- A pair of these stands on a deck and carries a top plate with a lift motor, 143 mm above the deck.
- The lift pushes the top plate up with 190 N at most, shared by the pair, along a line 37 mm ahead of their middle.
- The top plate must lie parallel to the deck.
- Datum: a 3 mm dowel in the deck, 5 mm proud, under the middle of each upright.
- Deck and top plate have clearance holes for M5, 13 mm ahead of and behind the dowel.
- A sheet liner lies against the outer face, 5 mm from the dowel's axis, with holes for M4 screws on the middle line at heights of 14 and 44 mm.
- A cable clip needs an M4 thread in the rear edge of one upright, 105 mm up.
- Room: 22 mm ahead of the dowel, where a crosshead passes, and 7.5 mm inward, where wheels pass.
- 400 a year.

Each upright takes 95 N at a lever of 37 mm, or 3.5 N m. A section 40 mm deep and 10 mm thick bears that at under 2 MPa, so screws and room set the size. At 10 mm an M5 thread in the end has 2.5 mm of wall on each side. At 40 mm the front edge stays 2 mm clear of the crosshead. If the top plate pries about the rear edge, the front screw holds it with about 165 N.

I mill it from 6061. Both ends are cut in the same set-up as the outline, so a pair stands equally high and the top plate lies parallel.

Each end has two M5 threads 10 mm deep. The foot also has a reamed hole of 3.03 mm, 6 mm deep, that slips over the dowel. The dowel gives the place and the two screws stop it turning. The liner's M4 threads go right through. Both uprights get the clip's thread, so one piece serves left and right.

The part in build123d (millimetres):

```python
"""Upright, drawn lying down: y runs up from the foot, z = 0 is the outer face, and the dowel's axis is at x = 0, z = -5.

So FRONT points out of the foot, REAR out of the top, and RIGHT out of the rear edge of the upright that carries the clip.
"""

import math
from build123d import *

SIDES = (-1, 1)
PITCH = {3: 0.5, 4: 0.7, 5: 0.8, 6: 1}
DRILL_POINT, TAP_ROOM = 118, 3  # point angle; pitches drilled past a blind thread
EDGE_BREAK = 0.3
DOWEL_SLIP = 3.03
DOWEL_DRILL = 2.8
DOWEL_DEEP = 6
UPRIGHT_W = 40
UPRIGHT_T = 10
UPRIGHT_H = 143
UPRIGHT_SCREW_Y = 13
UPRIGHT_THREAD = 10
LINER_SCREW_HEIGHTS, CLIP_HEIGHT, CLIP_THREAD = (14, 44), 105, 7
DOWN = (0, 0, -1)
FRONT = (0, -1, 0)
REAR = (0, 1, 0)
RIGHT = (1, 0, 0)


def facing(origin, way, x_way=None):
    """A place whose z points the given way."""
    return Plane(origin=origin, x_dir=x_way, z_dir=way).location


def rectangle(w, h, r=0, y=0):
    return [(-w / 2, y - h / 2, r), (w / 2, y - h / 2, r), (w / 2, y + h / 2, r), (-w / 2, y + h / 2, r)]


UPRIGHT_OUTLINE = rectangle(UPRIGHT_W, UPRIGHT_H, y=UPRIGHT_H / 2)


def outline(corners, plane=Plane.XY):
    """A sketch through corners (x, y, radius)."""
    with BuildSketch(plane) as sketch:
        Polygon(*[c[:2] for c in corners], align=None)
        for x, y, r in corners:
            if r:
                fillet(sketch.vertices().sort_by_distance((x, y, 0))[0], r)
    return sketch.sketch


def blank(corners, thickness):
    """A milled plate under z = 0, with the edges of both faces broken."""
    with BuildPart() as plate:
        extrude(outline(corners), thickness, dir=DOWN)
        chamfer(plate.faces().filter_by(Axis.Z).edges(), EDGE_BREAK)
    return plate.part


def point(d):
    """The height of a drill's point."""
    return d / 2 / math.tan(math.radians(DRILL_POINT / 2))


def tap_drill(m):
    return round(m - PITCH[m], 2)


def bored(*steps):
    """A round hole under each current location, through the steps (diameter, depth) of its section."""
    section = Face(Wire.make_polygon([(0, 0, 0), *[(d / 2, 0, -z) for d, z in steps], *([(0, 0, -steps[-1][1])] if steps[-1][0] else [])]))
    add(Solid.revolve(section, 360, Axis.Z), mode=Mode.SUBTRACT)


def tapped(m, depth):
    """A blind thread, with its tap drill run on past it."""
    d, deep = tap_drill(m), depth + TAP_ROOM * PITCH[m]
    bored((m, 0), (m, depth), (d, depth), (d, deep), (0, deep + point(d)))


def dowel_hole():
    """A blind reamed hole in which a dowel slides."""
    deep = DOWEL_DEEP + 1
    bored((DOWEL_SLIP + 2 * EDGE_BREAK, 0), (DOWEL_SLIP, EDGE_BREAK), (DOWEL_SLIP, DOWEL_DEEP), (DOWEL_DRILL, DOWEL_DEEP), (DOWEL_DRILL, deep), (0, deep + point(DOWEL_DRILL)))


with BuildPart() as upright:
    add(blank(UPRIGHT_OUTLINE, UPRIGHT_T))
    with Locations(*[(0, y) for y in LINER_SCREW_HEIGHTS]):
        Hole(4 / 2)
    with Locations(facing((UPRIGHT_W / 2, CLIP_HEIGHT, -UPRIGHT_T / 2), RIGHT)):  # the cable clip's screw is driven from behind
        tapped(4, CLIP_THREAD)
    with Locations(*[facing((s * UPRIGHT_SCREW_Y, y, -UPRIGHT_T / 2), way) for s in SIDES for y, way in ((0, FRONT), (UPRIGHT_H, REAR))]):
        tapped(5, UPRIGHT_THREAD)
    with Locations(facing((0, 0, -UPRIGHT_T / 2), FRONT)):
        dowel_hole()

result = upright.part
```
